This pinion sits on the shaft of a small servo motor and drives the first wheel of the gear train. Heights are from the motor's front face.

- Shaft: 1.5 mm, plain and round, ending at 3.6 mm. Its rear end can stand on an anvil during fitting.
- Motor boss: 5 mm across, 1 mm high.
- Mating wheel: 50 teeth, module 0.3, 20° pressure angle, profile shift -0.4, thinned for backlash. Its axis is 9.0 mm away. Its face runs from 2.05 to 3.05 mm and can float by 0.2 in all.
- Roof above: at 4.0 mm. The pocket's radius is 2.25 mm at its narrowest.
- Torque 3.5 mN m at stall, reversing; up to 12,800 rpm.
- It must never slip on the shaft.
- 60,000 a year.

At 9.0 mm and module 0.3, a 50-tooth wheel leaves ten teeth for the pinion. A profile shift of +0.4 matches the wheel and almost removes the undercut that ten teeth would have at 20°.

I turn the blank from brass C360 bar and hob the teeth on the reamed bore, so that they run true to the shaft.

The bore is 1.48 mm, a press fit of 0.02. With friction of 0.1, the stall torque needs only about 4 MPa of pressure over the 2.4 mm length. About 0.5 mm of brass is left between the bore and the tooth roots.

The pinion is longer than the wheel's face, which gives the press fit more length. It starts 0.2 mm above the motor's boss and ends flush with the shaft.

The model, in CadQuery:

```python
"""Pinion. Its origin is on the axis at its lower end, 1.2 mm above the motor's front face."""

import math
import cadquery as cq

MESH_1 = (0.3, 10, 50, 0.4, 20, 0.2)
ROOT_ROUND = 0.4  # height of the round root, in modules
PINION_0_W = 2.4
MOTOR_SHAFT_D = 1.5
PINION_PRESS = 0.02


def polar(r, angle):
    return r * math.cos(math.radians(angle)), r * math.sin(math.radians(angle))


def tip_radius(module, teeth, shift):
    return module * (teeth / 2 + 1 + shift)


def gear_outline(module, teeth, shift, pressure_angle, backlash, phase):
    """Involute spur teeth, 2.25 modules deep, with round roots; one is centred at the angle phase."""
    alpha = math.radians(pressure_angle)
    base_r, tip_r = module * teeth / 2 * math.cos(alpha), tip_radius(module, teeth, shift)
    root_r = tip_r - 2.25 * module
    foot_r = root_r + ROOT_ROUND * module
    half_at_base = (math.pi / 2 + 2 * shift * math.tan(alpha) - backlash) / teeth + math.tan(alpha) - alpha
    first, last = (math.sqrt(max((r / base_r) ** 2 - 1, 0)) for r in (foot_r, tip_r))
    rolls = [first + (last - first) * math.sqrt(k / 4) for k in range(5)]
    flank = [(base_r * math.hypot(1, t), math.degrees(half_at_base - t + math.atan(t))) for t in rolls]
    if foot_r < base_r:
        flank = [(foot_r, flank[0][1]), *flank]
    step = 360 / teeth
    outline = cq.Workplane("XY").moveTo(*polar(foot_r, phase - flank[0][1]))
    for k in range(teeth):
        mid = phase + k * step
        rising = [polar(r, mid - half) for r, half in flank]
        falling = [polar(r, mid + half) for r, half in reversed(flank)]
        outline = (
            outline.spline(rising[1:], includeCurrent=True)
            .threePointArc(polar(tip_r, mid), falling[0])
            .spline(falling[1:], includeCurrent=True)
            .threePointArc(polar(root_r, mid + step / 2), polar(foot_r, mid + step - flank[0][1]))
        )
    return outline.close()


def pinion_outline(mesh, toward):
    """The pinion of a mesh, with a tooth toward its wheel."""
    module, teeth, _, shift, pressure_angle, _ = mesh
    return gear_outline(module, teeth, shift, pressure_angle, 0, toward)


pinion = (
    pinion_outline(MESH_1, 0)
    .extrude(PINION_0_W)
    .faces(">Z")
    .workplane(origin=(0, 0, 0))
    .hole(MOTOR_SHAFT_D - PINION_PRESS)
)

result = pinion
```
